- Holds the lower eye of the cylinder that tilts a harvester head.
- Two lugs, 15 mm thick and 48 mm apart, with reamed 35 mm holes. The cylinder's bushed eye between them is 46 mm wide.
- Load: 141 kN at most, with the head upright; it then acts within 9° of vertical.
- The cylinder swings 124° on the pin for every tree. The pin itself must not turn in the lugs.
- A small block is welded on the outer lug, below the hole, with its face 20 mm from the pin's axis.
- The bush needs grease from outside, through a standard M10 x 1 nipple.
- The moving link passes 46 mm beyond the inner lug.
- Mud and water. 150 a year.

Wear belongs in the cylinder's bush, so this pin has to be hard and stand still. It is turned from 42CrMo4, induction hardened and ground to 34.92 mm.

Shear is modest: 70.5 kN on 894 mm², beside the grease way, gives 79 MPa. Bending decides. 70.5 kN x 20 mm is 1.4 kNm, or about 340 MPa, which calls for a heat-treated alloy steel.

The head is 45 mm across and 6 mm thick. A flat on it, 19.5 mm from the axis, faces the welded block with 0.5 mm of play and stops the pin turning. A circlip holds the other end, where 6.5 mm of pin stands out of the inner lug.

Grease enters at the head and leaves through a 4 mm hole in the middle of the eye. Bending peaks there, so the hole opens a quarter turn from the flat. With the head upright it then lies near the neutral axis.

The model, in CadQuery:

```python
"""Tilt foot pin."""

import math
import cadquery as cq

STOUT = 15
END_PLAY = 0.5
HEADED_PLAY, PIN_HEAD, PIN_RIM, PIN_TIP = 0.08, 6, 5, 6  # the cylinders' pins
PIN_FLAT = 2
PIN_OUTLET_D = 4
GREASE_WAY_D = 9
TILT_RAM_PIN, TILT_RAM_WIDE = 35, 46
CIRCLIPS = {35: (33, 1.5)}  # DIN 471
DRILL_ANGLE = 140


def half_section(*corners):
    """Half a section (radius, z), to be turned about z."""
    return cq.Workplane("XZ").polyline(corners).close()


def drilled(top, d, depth, thread, thread_depth):
    """What a drill takes out under a place, with its point; a thread is plain, at its major diameter."""
    point = d / 2 * math.tan(math.radians(90 - DRILL_ANGLE / 2))
    return half_section(
        (0, top),
        (thread / 2, top),
        (thread / 2, top - thread_depth),
        (d / 2, top - thread_depth),
        (d / 2, top - depth),
        (0, top - depth - point),
    ).revolve(360, (0, 0), (0, 1))


def headed_pin(d, grip):
    """Its head bears on z = 0, and a circlip sits below the grip."""
    r, rim, length = (d - HEADED_PLAY) / 2, d / 2 + PIN_RIM, grip + END_PLAY + PIN_TIP
    floor, t = CIRCLIPS[d]
    groove = -grip - END_PLAY
    return half_section(
        (0, PIN_HEAD),
        (rim - 1, PIN_HEAD),
        (rim, PIN_HEAD - 1),
        (rim, 0),
        (r, 0),
        (r, groove),
        (floor / 2, groove),
        (floor / 2, groove - t - 0.1),
        (r, groove - t - 0.1),
        (r, 1.5 - length),
        (r - 1, -length),
        (0, -length),
    ).revolve(360, (0, 0), (0, 1))


def locked_pin(d, grip, outlet):
    """A headed pin, hardened and ground. Its flat keeps it from turning in the lugs; grease comes out in the eye's bush."""
    flat = cq.Workplane("XY", origin=(d / 2 + PIN_FLAT, 0, 0)).box(
        PIN_RIM, 2 * d, PIN_HEAD, centered=(False, True, False)
    )
    grease_way = drilled(PIN_HEAD, GREASE_WAY_D, PIN_HEAD + outlet + PIN_OUTLET_D, 10, 8)
    grease_outlet = cq.Workplane("XZ", origin=(0, 0, -outlet)).circle(PIN_OUTLET_D / 2).extrude(-d)
    return headed_pin(d, grip).cut(flat).cut(grease_way).cut(grease_outlet)


result = locked_pin(TILT_RAM_PIN, TILT_RAM_WIDE + 2 + 2 * STOUT, TILT_RAM_WIDE / 2 + 1 + STOUT)
```
